- Needed: a floor and back for the open foot of a vertical ram above a waterjet, 30 a year. It catches what runs down the guides and supports a bellows.
- Measure outwards from the ram's guide face, and upwards from the ram's foot.
- The ram is 20 mm thick and 160 mm wide; its foot is flat.
- The bellows' end frame, 158 mm wide, stands from 2 to 75 mm out, at height 0.
- Two side plates with inner faces 160 mm apart will follow this part's profile and be welded to it.
- The carriage comes down to height 64 mm at full stroke. A splash guard slopes away underneath; its top is 6 mm below the foot at the guide face. Within the ram's width nothing else is closer than 240 mm out.
- Caught water must leave at a point outside the bellows.
- The bellows pushes lightly; garnet grit and water arrive constantly.

One sheet folded once gives both floor and back wall, with no seam at the wet corner. It is 160 mm wide to fit between the side plates.

The floor's upper face is at height 0, level with the ram's foot, and runs 5 mm under the ram so that no gap opens there. It carries the bellows' frame and continues to 130 mm out. The 52 mm of floor between the frame and the back wall is the gutter: a 9 mm hole at 100 mm out drains it, clear of the bellows.

The back wall rises to 60 mm, 4 mm below the carriage's lowest point.

The sheet is 3 mm 5052, which folds at an inside radius equal to its thickness, welds to the side plates and does not rust. It is laser-cut, folded and tumbled, then powder-coated with the side plates after welding.

The model, in CadQuery:

```python
"""Apron back. Its floor closes the ram's foot and carries the lower Z bellows.

Drawn about the cutting head's vertical swivel axis: x runs outwards from it with the ram's guide face at x = 150, and the ram's foot is at z = 1175.
"""

import cadquery as cq

RAM_HALF = 80
RAM_Z = (1175, 1795)
APRON_T = 3
APRON_X = 280
APRON_Z = (1181, 1235)
APRON_FLOOR_X = 145
APRON_DRAIN = (250, 9)

low = RAM_Z[0] - APRON_T
bend = 2 * APRON_T  # outer radius of the fold

result = (
    cq.Workplane("XZ")
    .moveTo(APRON_FLOOR_X, low)
    .lineTo(APRON_X - bend, low)
    .tangentArcPoint((APRON_X, low + bend), relative=False)
    .lineTo(APRON_X, APRON_Z[1])
    .lineTo(APRON_X - APRON_T, APRON_Z[1])
    .lineTo(APRON_X - APRON_T, low + bend)
    .tangentArcPoint((APRON_X - bend, RAM_Z[0]), relative=False)
    .lineTo(APRON_FLOOR_X, RAM_Z[0])
    .close()
    .extrude(RAM_HALF, both=True)
    .copyWorkplane(cq.Workplane("XY", origin=(0, 0, RAM_Z[0])))
    .pushPoints([(APRON_DRAIN[0], 0)])
    .hole(APRON_DRAIN[1], APRON_T)
)
```
